- Clamps the rate stop of a garden spreader. The user slackens it two turns, lifts and shifts the stop, then tightens it again, often in gloves and without tools.
- Datum: the top of a steel washer, 22 mm across, on which it bears.
- An M6 bolt, pitch 1 mm, stands up through the washer and ends 12 mm above it. The bolt can't turn.
- A hand lever can stand 17.8 mm from the bolt's axis at the washer, leaning in to 15.9 mm at 22 mm height. The knob must turn past it.
- After two turns, the thread must still be fully engaged.
- Rain, frost, sunlight, fertiliser.
- 20,000 a year.

Gloved fingers need something to push on, so the knob has two upright wings, 30 mm across and 22 mm high. They draw in by 1 mm toward the top, as the lever leans in there, and pass it with almost 2 mm to spare.

A plastic thread would wear, so the body is moulded over a standard M6 steel nut, whose hexagon can't turn in it. Glass-filled nylon is stiff enough for the 2.8 to 3.8 mm wings and for clamping.

The nut sits low, from 4 to 9.2 mm above the washer. The bolt ends at 12 mm, so it stands 2.8 mm past the nut when tight, and still 0.8 mm past it after two turns. Below the nut, 4 mm of plastic with a 19 mm foot presses on the washer. Everything opens along one straight pull.

The model, in OpenSCAD:

```openscad
// Knob.

$fn = 96;

BOLT_HOLE = 6.6;
KNOB_H = 22;
KNOB_R = 15;
KNOB_FLOOR = 4;
WING_FILLET = 2.5;

// A chamfered hexagon between two heights.
module hexagon(flats, low, high) {
    r = flats / 2;
    intersection() {
        translate([0, 0, low])
            cylinder(d = flats / cos(30), h = high - low, $fn = 6);
        rotate_extrude()
            polygon([
                [0, low], [r, low], [1.2 * r, low + 0.16 * r],
                [1.2 * r, high - 0.16 * r], [r, high], [0, high]
            ]);
    }
}

module body() {
    rotate_extrude()
        polygon([
            [BOLT_HOLE / 2, 0], [9.5, 0],
            [8.5, KNOB_H - 8], [BOLT_HOLE / 2, KNOB_H - 8]
        ]);
}

module taper() {
    rotate([90, 0, 90])
        linear_extrude(KNOB_R)
            polygon([[-1.9, 0], [1.9, 0], [1.4, KNOB_H], [-1.4, KNOB_H]]);
}

// Only the two top corners are rounded.
module wing_profile() {
    hull() {
        polygon([[6, 0], [KNOB_R, 0], [6, KNOB_H - 8]]);
        offset(r = WING_FILLET)
            offset(delta = -WING_FILLET)
                polygon([
                    [6, 0], [KNOB_R, 0], [KNOB_R - 1, KNOB_H],
                    [9, KNOB_H], [6, KNOB_H - 8]
                ]);
    }
}

module wing() {
    intersection() {
        rotate([90, 0, 0])
            linear_extrude(4, center = true)
                wing_profile();
        taper();
    }
}

module knob() {
    difference() {
        union() {
            body();
            for (a = [0, 180])
                rotate([0, 0, a])
                    wing();
        }

        // moulded over an ISO 4032 M6 nut
        rotate([0, 0, 30])
            hexagon(10, KNOB_FLOOR, KNOB_FLOOR + 5.2);
    }
}

knob();
```
